The battery box of a pallet truck's lifting frame needs its front wall, 120 a year, which also ties the lifting parts together. In heights from the ground and widths from the middle, it stands on a floor at 108 between side plates at ±340; two upright ribs at 18 to 34 each side bring in a lifting push of 25 kN together, pairs of link ears sit at 226 to 284 each side, 442 to 542 high, lower pairs at 194 to 316 reach up to 200, and a cross tube lies against the wall's front from 705 to 745 high. Behind it stands a 150 kg battery, 660 wide and 500 high; a plug is held by two M6 screws at -142 and -117, 785 high, and two 10 mm leads cross over the wall under a lid at 867.

The wall has to carry the ribs' push sideways to the box's sides, so I treat it as a shear panel and not just a cover. It is one 6 mm S355 plate, laser-cut, 680 wide and 709 high, welded to the steel round it.

Much of the middle does little work. Two windows of 140 x 380 with 30 mm corners, between 190 and 570 high, take out about 5 kg. They lie between the ribs and the link ears, so every weld still has plate behind it. The strip above them is 247 mm deep. If it alone carried one rib's 12.5 kN across the window, it would bend with about 14 MPa.

The top edge stops at 817, which leaves 50 mm under the lid for the leads. The plug's two holes are tapped M6 straight into the plate, so nobody has to hold nuts behind it beside a battery.

The model, in CadQuery:

```python
"""Box front."""

import cadquery as cq

SIDES = (-1, 1)  # near, far
FORK_Y = 255
FORK_W = 170
BOX_T = 6
BOX_HALF = FORK_Y + FORK_W / 2
BOX_EAVE = 817
FLOOR_Z = 100
FLOOR_T = 8
FLOOR_TOP = FLOOR_Z + FLOOR_T
PLUG_AT = (-90, 785)
PLUG_SCREWS = (-52, -27)

front = (
    cq.Workplane("XY")
    .moveTo(0, (FLOOR_TOP + BOX_EAVE) / 2)
    .rect(2 * BOX_HALF, BOX_EAVE - FLOOR_TOP)
    .extrude(BOX_T)
)

windows = (
    cq.Workplane("XY")
    .pushPoints([(s * 125, 380) for s in SIDES])
    .rect(140, 380)
    .extrude(BOX_T)
    .edges("|Z")
    .fillet(30)
)

screws = (
    cq.Workplane("XY")
    .pushPoints([(PLUG_AT[0] + y, PLUG_AT[1]) for y in PLUG_SCREWS])
    .circle(3)  # M6
    .extrude(BOX_T)
)

result = front.cut(windows).cut(screws)
```
